Up to seven paper-covered leads of one phase run side by side through a wooden support. Design the cover that holds them in.

- Datum: the middle of the row; the joint face between support and cover runs through the leads' axes.
- Six leads, 6.1 across, at ±6, ±18 and ±30. One of 7.9 at 54.
- The support has matching grooves: 2.8 deep, and 3.8 for the large lead. Squeeze the paper by 0.2 to 0.6 in all.
- The cover lies in a rebate 180.5 long, 40 wide along the leads and 10 deep, and must not stand out of it.
- Two M8 plastic bolts at ±75, set to 4 N m.
- A short circuit pushes a lead sideways with up to 30 N.
- Hot oil, 10 kV; no metal.
- 3000 a year.

It must insulate, stay stiff in hot oil and be cheap to shape, so it is densified wood: strip sawn to 180 x 40 x 10, grooved and drilled. The length leaves 0.5 of play in the rebate.

The grooves control the grip. They are cut with radii of 3 and 4, but 0.2 short of half round. Over cover and support that leaves 5.6 for a 6.1 lead and 7.6 for a 7.9 one, a squeeze of 0.5 and 0.3. The flat faces between the grooves meet wood on wood, so the bolts, at about 2.5 kN each, can't crush the paper further.

Six millimetres of wood stand between neighbouring small grooves, and take the 30 N of a fault with ease. Behind the deepest groove 6.2 remain. The bolt holes are 9.

The part in FreeCAD (millimetres):

```python
"""Cleat cap."""

import FreeCAD as App
import Part
from FreeCAD import Vector

CLEAR = {3: 3.4, 5: 5.5, 6: 6.6, 8: 9, 10: 11, 12: 13.5, 16: 17.5, 20: 22}  # ISO 273
TAP_POSITIONS = 5
LEAD_PITCH, LINE_OFFSETS = 12, (54, 54, -54)
TAP_GROOVE, LINE_GROOVE, LEAD_SQUEEZE = 6, 8, 0.2  # each groove is this much less than half round, and grips the paper
CAP_BOLT = 8
CLEAT_H = 40
CLEAT_T = 20
CLEAT_CAP_L, CLEAT_CAP_PITCH = 180, 150  # the cover's length, and the distance between its bolts
SIDES = (-1, 1)
TAP_XS = [LEAD_PITCH * (k - TAP_POSITIONS / 2) for k in range(TAP_POSITIONS + 1)]
TAP_GROOVES = [(x, TAP_GROOVE) for x in TAP_XS]
CLEAT_CAP = dict(length=CLEAT_CAP_L, width=CLEAT_H, grooves=[*TAP_GROOVES, (LINE_OFFSETS[0], LINE_GROOVE)], bolts=[s * CLEAT_CAP_PITCH / 2 for s in SIDES])


def flat(length, width, thickness, holes=()):
    """A bar or board on z = 0, with holes (x, y, d)."""
    part = Part.makeBox(length, width, thickness, Vector(-length / 2, -width / 2, 0))
    for x, y, d in holes:
        part = part.cut(Part.makeCylinder(d / 2, thickness, Vector(x, y, 0)))
    return part


def lead_grooves(grooves, width, z):
    """Grooves along y, with their centres at the height z; their mouths are eased with sandpaper."""
    return Part.makeCompound([Part.makeCylinder(d / 2, width, Vector(x, -width / 2, z), Vector(0, 1, 0)) for x, d in grooves])


def lead_cap(thickness, length, width, grooves, bolts):
    """Its grooved face lies on z = 0. Bolted down on the wood, it squeezes the leads' paper and can't crush it."""
    part = flat(length, width, thickness, [(x, 0, CLEAR[CAP_BOLT]) for x in bolts])
    return part.cut(lead_grooves(grooves, width, -LEAD_SQUEEZE))


result = lead_cap(CLEAT_T / 2, **CLEAT_CAP)
Part.show(result)
```
